Each side of a robot's hood carries a whip antenna, and we need what it stands on. The antenna has an M10 stud and a foot 28 mm across, weighs 0.26 kg, and its centre of mass is at most 150 mm above the foot.

Datum: the middle of the foot's underside. The hood's upright wall is 22 mm inboard. It holds two M6 nuts, 30 mm below the datum and 14 mm fore and aft. The antenna's lead enters the wall 62 mm below, through a grommet 18 mm across. A thin M10 nut, 16 mm across flats, must go on from below.

Allow for 10 g of shaking from the tracks, plus water and heat. Two per robot, 120 a year.

Ten g on 0.26 kg is 25.5 N, and 180 mm lower, at the wall's screws, that makes 4.6 N·m. A strip 52 mm wide and 3 mm thick, less its two screw holes, has 58 mm³ of section modulus there, so it sees 79 MPa. Mild steel S235 is enough, and an angle with one fold does the job. It is laser-cut, folded and painted.

The level leg reaches 40 mm from the wall, which puts 4 mm of sheet outside the antenna's foot. Its hole is 11 mm. The fold's inside radius is 3 mm, and the nut's corners keep nearly 7 mm from it.

The upright leg is 42 mm long, with two 6.6 mm holes 28 mm apart. It ends 11 mm above the grommet's rim, so the lead can be pulled out with the bracket in place. The part is symmetrical fore and aft, so both sides of the robot use the same one.

The model, in build123d:

```python
"""Antenna bracket. The origin lies on the wall's outer face, level with the foot's underside and 22 mm inboard of its middle; x points outboard, and z up."""

import math
from build123d import *

SIDES = (1, -1)
UP = (0, 0, 1)
ASTERN = (0, 1, 0)
LEFT = (1, 0, 0)
RIGHT = (-1, 0, 0)
CLEAR = {3: 3.4, 4: 4.5, 5: 5.5, 6: 6.6, 8: 9, 10: 11, 12: 13.5, 16: 18}  # ISO 273 clearance holes, but for M16, which has 17.5 there
HULL_X = 430
HOOD_T = 3
HOOD_R = 3
ANTENNA = (452, 1752, 866)


def at(point, way=UP, x_dir=None):
    """A place whose z points along way."""
    return Location(Plane(origin=point, z_dir=way, x_dir=x_dir or (ASTERN if abs(Vector(way).normalized().X) > 0.9 else Vector(LEFT) - Vector(way).normalized() * Vector(way).normalized().X)))


def rounded_wire(points, r=0):
    """A closed polygon of (x, y) or (x, y, corner radius)."""
    corners = []
    for before, here, after in zip(points[-1:] + points, points, points[1:] + points[:1]):
        p, radius = Vector(here[:2]), here[2] if len(here) > 2 else r
        a, b = (Vector(before[:2]) - p).normalized(), (Vector(after[:2]) - p).normalized()
        half = math.radians(a.get_angle(b)) / 2
        corners.append((p + a * (radius / math.tan(half)), p + (a + b).normalized() * (radius / math.sin(half) - radius), p + b * (radius / math.tan(half))) if radius else (p,))
    edges = []
    for here, after in zip(corners, corners[1:] + corners[:1]):
        edges += [Edge.make_three_point_arc(*here)] * (len(here) > 1) if len(here) > 1 else []
        if (after[0] - here[-1]).length > 1e-6:
            edges.append(Edge.make_line(here[-1], after[0]))
    return Wire(edges)


def holes(places, d, depth, above=1.0):
    """Drills down the z axis of each place."""
    add([Solid.make_cylinder(d / 2, depth + above, Plane(origin=(0, 0, -depth))).moved(p) for p in places], mode=Mode.SUBTRACT)


def folded(facets, t, r, outward):
    """Folds sheet of thickness t with inside radius r. Each facet is a polygon of (x, y, z) or (x, y, z, corner radius) on the face that looks
    outward; every facet after the first begins with its bend edge, which lies on an edge of an earlier one."""
    corners = [[Vector(p[:3]) for p in facet] for facet in facets]
    normals = [sum((a.cross(b) for a, b in zip(c, c[1:] + c[:1])), Vector()).normalized() for c in corners]
    senses, bends = [math.copysign(1, normals[0].dot(Vector(outward)))], []
    for k, child in enumerate(corners[1:], 1):
        way = (child[1] - child[0]).normalized()
        on_line = lambda p: (p - child[0]).cross(way).length < 0.01
        j, i = next((j, i) for j, c in enumerate(corners[:k]) for i in range(len(c))
                    if on_line(c[i - 1]) and on_line(c[i]) and (c[i - 1] - (child[0] + child[1]) / 2).dot(c[i] - (child[0] + child[1]) / 2) < 0)
        along = math.copysign(1, (corners[j][i] - corners[j][i - 1]).dot(way))
        senses.append(-senses[j] * along)
        into_parent, into_child, normal = normals[j].cross(way) * along, normals[k].cross(way), normals[j] * senses[j]
        angle, convex = 180 - into_parent.get_angle(into_child), into_child.dot(normal) < 0
        bends.append((j, i, k, way, into_parent, into_child, normal, angle, convex, (r + t * convex) * math.tan(math.radians(angle / 2))))
    for j, i, k, way, into_parent, into_child, _, _, _, setback in bends:
        for c, end, into in ((corners[j], i, into_parent), (corners[k], 1, into_child)):
            for here, beside in ((end - 1, end - 2), (end, (end + 1) % len(c))):
                c[here] += (c[beside] - c[here]) * (setback / (c[beside] - c[here]).dot(into))
    solids = []
    for j, i, k, way, into_parent, _, normal, angle, convex, setback in bends:
        edges = [(c, sorted(ends, key=lambda e: c[e].dot(way))) for c, ends in ((corners[j], (i - 1, i)), (corners[k], (0, 1)))]
        span = max(c[e[0]].dot(way) for c, e in edges), min(c[e[1]].dot(way) for c, e in edges)
        for c, ends in edges:
            for e, limit in zip(ends, span):
                c[e] += way * (limit - c[e].dot(way)) * (abs(limit - c[e].dot(way)) < 2 * t + setback)
        a, b = (corners[j][i] + way * (limit - corners[j][i].dot(way)) for limit in span)
        axis = Axis(a - normal * (r + t) if convex else a + normal * r, into_parent.cross(normal) * (1 if convex else -1))
        solids.append(Solid.revolve(Face(Wire.make_polygon([a, b, b - normal * t, a - normal * t])), angle, axis))
    for facet, c, normal, sense in zip(facets, corners, normals, senses):
        plane = Plane(origin=c[0], z_dir=normal)
        flat = [(*tuple(plane.to_local_coords(p))[:2], *given[3:]) for p, given in zip(c, facet)]
        solids.append(Solid.extrude(plane * Face(rounded_wire(flat)), normal * (-t * sense)))
    add(solids[0].fuse(*solids[1:], tol=1e-4))


def strip(path, t, r, outward):
    """Folds a band through a list of bend edges (a, b)."""
    folded([[a, b, d, c] for (a, b), (c, d) in zip(path, path[1:])], t, r, outward)


reach = ANTENNA[0] - HULL_X
with BuildPart() as part:
    strip([((x, -26, z), (x, 26, z)) for x, z in ((0, -42), (0, 0), (reach + 18, 0))], HOOD_T, HOOD_R, RIGHT)
    holes([Pos(reach, 0, 0)], CLEAR[10], HOOD_T)
    holes([at((HOOD_T, s * 14, -30), LEFT) for s in SIDES], CLEAR[6], HOOD_T)

result = part.part
```
